The main deck of a quadcopter: arms are clamped under it, electronics stand on it. Origin at the rotors' middle, nose toward -y.

Below, four arms lie flat against it, with M3 screws coming up at (±8.9, -39.5), (±21.4, -45.9), (±6.4, -27.3), (±19.3, -12.0). An arm's 25 N thrust acts up to 140 mm beyond its outer screw. Above:
- 5 mm posts with M3 threads at (±14.2, -110.5), (±17.8, -64), (±17, 7), (±13.5, 49.5)
- a board stack on M3 screws, 30.5 mm square, centred at y = -35, partly over the arms
- a computer on M2 screws, 20 mm square, at y = -75, which needs air
- two camera brackets with tabs 8 x 2 mm, 2.8 deep, at x = ±10.5, y = -102.

The stack sheds up to 15 W into the deck. Arms get changed in the field, from below. 6,000 a year.

Arms must come off from below without loose nuts above, so the eight arm screws run into press nuts in 4.2 mm holes. The nuts' flanges sit on top and the screws pull them down onto the plate. A rear arm's 3.5 N m over screws 20 mm apart makes 175 N, which goes through those flanges.

I choose 3 mm 6061-T6: it takes press nuts well and spreads the stack's heat. The stack screws pass over the arms, so their heads lie in 90 degree countersinks on the underside and the arms still bear flat.

The countersinks, the 2.4 mm holes and the 2.2 mm bracket slots, narrower than the plate is thick, suit routing better than a die. The bracket slots are 9.6 mm long with round ends, so that square 8 mm tabs enter. Two 15 x 10 mm slots bring air to the computer and the camera. The outline is about 40 to 44 mm wide ahead of y = 8 and swells round the outer arm screws, to 54 at the front ones.

CAD program (CadQuery, mm):

```python
"""Middle plate."""

import math
import cadquery as cq

SIDES = (1, -1)
PLATE_T = 3
HUB_Y = -35
ARM_ANGLE = {"front": -27, "rear": 50}
ARM_SCREWS = {"front": (10, 24), "rear": (10, 30)}  # along the arm
M2_CLEAR, M3_CLEAR, PRESS_NUT_HOLE, SINK_D = 2.4, 3.4, 4.2, 6.72
TAIL_X, TAIL_Y, EAR_R = 13.5, 49.5, 4.2
POST_ROWS = [(14.2, -110.5), (17.8, -64), (17, 7), (TAIL_X, TAIL_Y)]  # 5 clear of the blade tips
POSTS = [(s * x, y) for x, y in POST_ROWS for s in SIDES]
NOSE_Y = -114
RAIL_OUT = 17.5
DECK_HALF = 22
STACK = 30.5  # flight stack standard: M3 on a 30.5 mm square
COMPUTER_Y = -75
COMPUTER_HOLES = 20
CAMERA_W = 19
CAMERA_Y = -102
CHEEK_T = 2
TAB_L = 8
SLOT_PLAY = 0.2
CHEEK_X = CAMERA_W / 2 + CHEEK_T / 2


def polar(r, angle):
    return r * math.cos(math.radians(angle)), r * math.sin(math.radians(angle))


def square(pitch, y=0):
    return [(a * pitch / 2, y + b * pitch / 2) for a in SIDES for b in SIDES]


def both_sides(half):
    """The corners of a symmetric outline from those of its right half."""
    return half + [(-x, y, r) for x, y, r in reversed(half)]


def outline(corners):
    """A sketch through corners (x, y, radius)."""
    points = [(x, y) for x, y, _ in corners]
    sketch = cq.Sketch().polygon(points + points[:1])
    for x, y, r in corners:
        if r:
            sketch = sketch.reset().vertices(cq.selectors.NearestToPointSelector((x, y, 0))).fillet(r)
    return sketch.reset()


def on_arm(end, along, side=1):
    """The point in plan that lies so far along an arm from the hub."""
    x, y = polar(along, ARM_ANGLE[end])
    return side * x, HUB_Y + y


ARM_HOLES = [on_arm(end, along, s) for end in ARM_SCREWS for s in SIDES for along in ARM_SCREWS[end]]

waist = [(20, NOSE_Y, 4), (20, -88, 20), (DECK_HALF, -78, 20), (DECK_HALF, -53, 3), (28.5, -47, 5), (DECK_HALF - 0.5, -37, 8),
         (DECK_HALF - 0.5, -21, 8), (25.5, -12, 7), (DECK_HALF - 0.5, -3, 8), (DECK_HALF - 0.5, 8, 15)]
tail = [(RAIL_OUT, 22, 20), (TAIL_X + EAR_R, TAIL_Y + EAR_R, 4.1), (10.6, TAIL_Y + EAR_R, 2.8), (8.5, TAIL_Y + 0.5, 2)]

result = (
    cq.Workplane("XY")
    .placeSketch(outline(both_sides(waist + tail)))
    .extrude(PLATE_T)
    .pushPoints(ARM_HOLES)
    .circle(PRESS_NUT_HOLE / 2)
    .pushPoints(POSTS)
    .circle(M3_CLEAR / 2)
    .pushPoints(square(COMPUTER_HOLES, COMPUTER_Y))
    .circle(M2_CLEAR / 2)
    .cutThruAll()
    .pushPoints([(0, 42.5)])
    .slot2D(12.5, 4.4)
    .pushPoints([(0, COMPUTER_Y), (0, CAMERA_Y + 1)])  # air to the computer and the camera
    .slot2D(15, 10, 90)
    .pushPoints([(s * CHEEK_X, CAMERA_Y) for s in SIDES])
    .slot2D(TAB_L - 0.6 + CHEEK_T + SLOT_PLAY, CHEEK_T + SLOT_PLAY, 90)
    .cutThruAll()
    .faces("<Z")
    .workplane(origin=(0, 0, 0))
    .pushPoints(square(STACK, -HUB_Y))
    .cskHole(M3_CLEAR, SINK_D, 90)
)
```
